We need the lid of a tabletop pump box; it also carries the circuit board. Datum: box centre, z up from the table, in mm.

- Tub rim at z 45: 75 x 120 outside, corner radius 9, wall 2.
- Tub pillars at (±27, ±50) end at z 33. Tapping screws 2.9 x 9.5 come up through them and stand out 7.5.
- Board, 46 wide (x ±23), from y -57 to 55.5, 1.6 thick, top at z 40.6, held at (±19, ±36) by 2.2 x 6.5 screws from below.
- On the board: display 30 x 14 at (0, -8), up to z 45.8; five lamps at y 6, 7 apart; one lamp at (0, -21); four touch-key springs, to be pressed to about 3.5 high.
- A 1 mm film, 69.6 x 114.6 with corner radius 6.3, finishes the top at z 47. The keys sense through 3.5 mm of plastic at most.

Used indoors and tapped with fingers. 30,000 a year.

The key springs and the sensing depth set the plate. With its underside at z 44 it is 2 mm thick, the springs stand 3.4 high, and plate and film make 3 mm together.

I injection-mould it in ABS, parted at the seam with the tub. A recess 70 x 115 and 1 deep takes the film and leaves a 2.5 rim round it. A lip 2.5 deep drops inside the tub's wall with 0.3 of play, and centres the lid.

Four tapered bosses, 6.2 across at the root, reach down to the pillars. Their 2.4 pilot holes are 9.5 deep for 7.5 of screw. Four stands, 3.4 high, carry the board. Its screws end at z 45.5, inside the plate, so their 1.8 pilots run right through, and the film covers them. The display has a window 0.6 larger all round, and each lamp a slot of 4 x 2.4, so the lid masks the rest of the board.

CAD program (CadQuery, mm):

```python
"""Lid."""

import cadquery as cq

BOX_W, BOX_H, BOX_R = 75, 47, 9
BOX_D = 120
WALL = 2
TUB_TOP = BOX_H - WALL
PANEL_T, PANEL_INSET = 1, 2.5
LID_T, LIP_T, LIP_H, LIP_PLAY = 2, 1.2, 2.5, 0.3
LID_UNDER = BOX_H - PANEL_T - LID_T
PILLAR_AT = (27, 50)
PILLAR_TOP = 33
BOSS_D = 6
PILOT_D = 2.4
PILOT_DEEP = 9.5
SMALL_BOSS_D = 4.6
SMALL_PILOT_D = 1.8
BOARD_T = 1.6
BOARD_Z = 39
BOARD_SCREWS = [(x, y) for x in (-19, 19) for y in (-36, 36)]
DISPLAY, DISPLAY_Y = (30, 14, 5.2), -8
LEVEL_LAMPS = [(7 * k, 6) for k in range(-2, 3)]  # five levels
CHARGE_LAMP, LAMP_WINDOW = (0, -21), (4, 2.4)


def corners(x, y):
    return [(i * x, j * y) for i in (-1, 1) for j in (-1, 1)]


def block(size, z, r, taper=0):
    """A rounded block between two z, that narrows from the first z to the second."""
    plan = cq.Sketch().rect(*size).vertices().fillet(r)
    return cq.Workplane("XY", origin=(0, 0, z[0])).placeSketch(plan).extrude(z[1] - z[0], taper=taper)


def box_plan(inset):
    return BOX_W - 2 * inset, BOX_D - 2 * inset


def posts(points, d, z0, z1):
    return cq.Workplane("XY", origin=(0, 0, z0)).pushPoints(points).circle(d / 2).extrude(z1 - z0, taper=0.6)


rim = block(box_plan(0), (TUB_TOP, BOX_H), BOX_R).faces(">Z").edges().fillet(1.7)
recess = block(box_plan(PANEL_INSET), (BOX_H - PANEL_T, BOX_H), BOX_R - PANEL_INSET)
inset = WALL + LIP_PLAY
lip = block(box_plan(inset), (TUB_TOP, TUB_TOP - LIP_H), BOX_R - inset, taper=5)
inside = block(box_plan(inset + LIP_T + 0.2), (TUB_TOP - LIP_H, LID_UNDER), BOX_R - inset - LIP_T)
bosses = posts(corners(*PILLAR_AT), BOSS_D + 0.2, LID_UNDER, PILLAR_TOP)
pilots = posts(corners(*PILLAR_AT), PILOT_D, PILLAR_TOP, PILLAR_TOP + PILOT_DEEP)
stands = posts(BOARD_SCREWS, SMALL_BOSS_D, LID_UNDER, BOARD_Z + BOARD_T)

# pilot holes, and the lid masks display and lamps
top = cq.Workplane("XY", origin=(0, 0, BOX_H))
small_pilots = top.pushPoints(BOARD_SCREWS).circle(SMALL_PILOT_D / 2).extrude(BOARD_Z - BOX_H)
display = block((DISPLAY[0] + 1.2, DISPLAY[1] + 1.2), (BOX_H, BOARD_Z), 0.6).translate((0, DISPLAY_Y, 0))
lamps = top.pushPoints(LEVEL_LAMPS + [CHARGE_LAMP]).slot2D(*LAMP_WINDOW).extrude(BOARD_Z - BOX_H)

result = (
    rim.union(lip)
    .cut(recess)
    .cut(inside)
    .union(bosses)
    .cut(pilots)
    .union(stands)
    .cut(small_pilots)
    .cut(display)
    .cut(lamps)
)
```
